Sixteen screws that hold a robot's elbow gear sit in a round well, 74 mm across, in the underside of the inner arm. The well needs a lid that keeps paper dust out and comes off when the elbow is serviced. Round the well the arm has a recess 88.6 mm in diameter and 2 mm deep, with four M3 threads evenly spaced on an 81 mm circle. The lid carries no load beyond an occasional knock, but it moves with the arm at full speed and must not rattle or hang below the arm's face. It is seen from the side and painted like the arm. The need is 500 a year.

With no load to carry, the cheapest flat lid is right: a disc laser cut from DC01 sheet and painted.

It is 88 mm across, which leaves 0.3 mm all round in the recess for paint and cutting error. At 1.52 mm thick it lies about half a millimetre inside the 2 mm recess, so its edge is protected and only the low screw heads stand about 1 mm proud of the arm. The disc overlaps the well by 7 mm all round, and that ring is the dust seat.

Four 3.4 mm holes on the 81 mm circle take M3 screws and leave 1.8 mm of steel to the rim. Screwed down at four points on that ring, the sheet cannot rattle. It has no front or back, so it cannot be fitted the wrong way up.

The part in build123d (millimetres):

```python
"""Elbow cap."""

import math
from build123d import *

CLEAR = {3: 3.4, 4: 4.5, 5: 5.5, 8: 9}
CAP_T = 1.52
ELBOW_CAP = (88, 81)
ORIGIN = [(0, 0)]
CUT = Mode.SUBTRACT


def polar(r, degrees, centre=(0, 0)):
    return centre[0] + r * math.cos(math.radians(degrees)), centre[1] + r * math.sin(math.radians(degrees))


def circle_of(d, count, start=0, centre=(0, 0)):
    return [polar(d / 2, start + 360 * k / count, centre) for k in range(count)]


def rod(d, z0, z1, at=ORIGIN, mode=Mode.ADD):
    with Locations(*at):
        add(Solid.make_cylinder(d / 2, abs(z1 - z0), Plane.XY.offset(min(z0, z1))), mode=mode)


def hole(d, z0, z1, at=ORIGIN):
    rod(d, z0, z1, at, CUT)


def cap_screws(cap, centre=(0, 0)):
    return circle_of(cap[1], 4, 45, centre)


cap = ELBOW_CAP

with BuildPart() as disc:
    rod(cap[0], 0, CAP_T)
    hole(CLEAR[3], 0, CAP_T, cap_screws(cap))

result = disc.part
```
